Four M5 bolts run upright right through a carbon-fibre arm tube and clamp a drone's motor on top of it. The tube is 50 mm outside and 46 mm inside, and its thin wall would crack under them. Please design what supports it from within.

Take the motor's axis as datum. The bolts stand at ±31 mm along the tube and ±12 mm across. They clamp the tube between two aluminium saddles hollowed to its round: one on top, 42 mm wide and 96 mm long, and one underneath, 44 mm wide and 78 mm long. On the axis, a hose and a lead leave through an 18 mm hole in the tube's underside, having come along the inside from the frame. The tube's end plug reaches in to 47 mm from the datum on the outer side.

The motor pulls up with 420 N and twists with up to 21 N m. The inside can get damp. 1,600 a year.

A ring inside the tube backs the carbon all round and still lets hose and lead through. I use drawn 6061-T6 tube, skimmed on the lathe to 45.8 mm so that a 0.1 mm glue line remains in the 46 mm bore. The inside is 40 mm, which leaves a 2.9 mm wall.

It is 88 mm long: 13 mm beyond the bolts at each end, and 3 mm short of the plug. Short chamfers at both ends help it slide in without scraping off the glue.

The 5.5 mm bolt holes go through both walls in a jig. An 18 mm hole in the bottom only matches the one in the tube. The twist is light on the bolts: 21 N m at 33 mm radius is about 160 N each. Clamping is the real load: the saddles spread it over some 39 mm of the tube's width, above and below, and the closed ring carries it only if the bolts are tightened gently. Keep them to 1.2 N m beyond the drag of any thread lock. Each then pulls with about 1.2 kN, 4.8 kN in all, which is ample against the motor's 420 N. Over the 60 mm of the lower saddle's length that the hose hole leaves, that is 80 N per millimetre. It bends the ring with about 0.16 × 80 × 21.5 = 275 N mm per millimetre, or 200 MPa in a 2.9 mm wall, against a yield of 240 and with no help counted from the carbon. An ordinary 4 N m would ask over three times as much, more than the ring alone can bear. Anodising guards the aluminium where it lies against carbon in the damp.

The model, in CadQuery:

```python
"""Tube liner. Keeps the motor bolts from crushing the carbon tube."""

import cadquery as cq

CLEAR = {3: 3.4, 4: 4.5, 5: 5.5, 6: 6.6, 8: 9.0}
LEAD_IN = 0.5
BOND_LINE = 0.1
TUBE_D = 50
TUBE_WALL = 2
TUBE_R = TUBE_D / 2
LINER_L, LINER_WALL = 88, 3
MOTOR_BOLT_S, MOTOR_BOLT_T = 31, 12
HOSE_HOLE_D = 18

LINER_STOCK = TUBE_D - 2 * TUBE_WALL
LINER_D, LINER_BORE = LINER_STOCK - 2 * BOND_LINE, LINER_STOCK - 2 * LINER_WALL

end, r = LINER_L / 2, LINER_D / 2
liner = (
    cq.Workplane("XY")
    .polyline([
        (-end, LINER_BORE / 2),
        (-end, r - LEAD_IN),
        (LEAD_IN - end, r),
        (end - LEAD_IN, r),
        (end, r - LEAD_IN),
        (end, LINER_BORE / 2),
    ])
    .close()
    .revolve(360, (0, 0, 0), (1, 0, 0))
)

motor_bolts = (
    cq.Workplane("XY")
    .rarray(2 * MOTOR_BOLT_S, 2 * MOTOR_BOLT_T, 2, 2)
    .circle(CLEAR[5] / 2)
    .extrude(TUBE_R, both=True)
)
hose_hole = cq.Workplane("XY", origin=(0, 0, -TUBE_R)).circle(HOSE_HOLE_D / 2).extrude(10)

result = liner.cut(motor_bolts).cut(hose_hole)
```
